We need the support that holds a patient's calf in a powered ankle trainer, and screens it from the drive behind. Measure from the ankle axis: x toward the heel, z up the shin.

- It fits between two flat cheeks, 146 mm apart. Each has two 4.5 mm holes for M4 screws put in from outside, at x = -33.5, z = 208.5 and 275.5.
- The drive swings forward to x = 54. A switch body reaches in from one cheek, 20 mm deep, at x = 37 to 57.
- A lid rests on the top edge at z = 286.6.
- The calf is up to 120 mm wide, and a soft pad of about 5 mm goes inside.
- Load: 50 N of leg, pressing backward. When a stiff ankle resists the drive, up to 34 N m (380 N on a 90 mm arm) press the calf back with about 140 N more, at z = 241.

Indoor use, wiped down between patients. 1,200 a year.

The calf is round and the space is 146 mm wide, so I make the cradle a half round that fills it: 73 mm outside radius, with its back at x = 46.5. That clears the swinging drive by 7.5 mm, and the curve also passes in front of the switch.

It is 1.5 mm aluminium 5052, laser-cut, rolled and powder-coated. One roll needs no tool of its own. With a 5 mm pad, 133 mm stays free for the calf.

The half round runs on into flat legs, 14 mm long, which lie against the cheeks and take the screws. An M4 thread would get only two turns in this sheet, so the four holes are 5.4 mm, for clinch nuts pressed in from the inside. The sheet is 90.6 mm high, from z = 196 to the lid's seat at 286.6, and spreads the leg's weight. Leg and drive together press with 190 N. Even if all of it bears on the middle of the back, the half round bends with about 0.18 x 190 N x 72 mm = 2,500 N mm. Its section modulus is 90.6 x 1.5² / 6 = 34 mm³, so the stress is about 74 MPa, and 5052-H32 yields at 160 MPa or more. The front corners are rounded to 4 mm, since they stand beside the leg.

CAD program (build123d, mm):

```python
"""Calf cradle."""

from build123d import *

SHEET = 2.5
CALF_W = 151
CALF_IN = CALF_W / 2 - SHEET
BACK_X = 106
BACK_TOP = 289
CRADLE_SCREWS = [(-33.5, 208.5), (-33.5, 275.5)]
CRADLE_T, CRADLE_X, CRADLE_FRONT, CRADLE_LOW, CLINCH_HOLE = 1.5, -26.5, -40.5, 196, 5.4
LID_T = 2.4
CRADLE_TOP = BACK_TOP - LID_T


def rounded(corners):
    """An outline through corners (x, y), or (x, y, radius)."""
    with BuildSketch() as outline:
        Polygon(*[c[:2] for c in corners], align=None)
        for x, y, *radius in corners:
            if radius:
                fillet(outline.vertices().sort_by_distance((x, y, 0))[0], radius[0])
    return outline.sketch


def cradle_side():
    return rounded([(CRADLE_FRONT, CRADLE_LOW, 4), (BACK_X, CRADLE_LOW), (BACK_X, CRADLE_TOP), (CRADLE_FRONT, CRADLE_TOP, 4)])


with BuildPart() as cradle:
    with BuildSketch(Plane.XY.offset(CRADLE_LOW)):
        with Locations((CRADLE_X - 50, 0)):
            SlotCenterToCenter(100, 2 * CALF_IN)
            SlotCenterToCenter(100, 2 * (CALF_IN - CRADLE_T), mode=Mode.SUBTRACT)
    extrude(amount=CRADLE_TOP - CRADLE_LOW)
    extrude(Plane.XZ * cradle_side(), CALF_W, both=True, mode=Mode.INTERSECT)
    with BuildSketch(Plane.XZ):
        with Locations(*CRADLE_SCREWS):
            Circle(CLINCH_HOLE / 2)
    extrude(amount=CALF_W, both=True, mode=Mode.SUBTRACT)

result = cradle.part
```
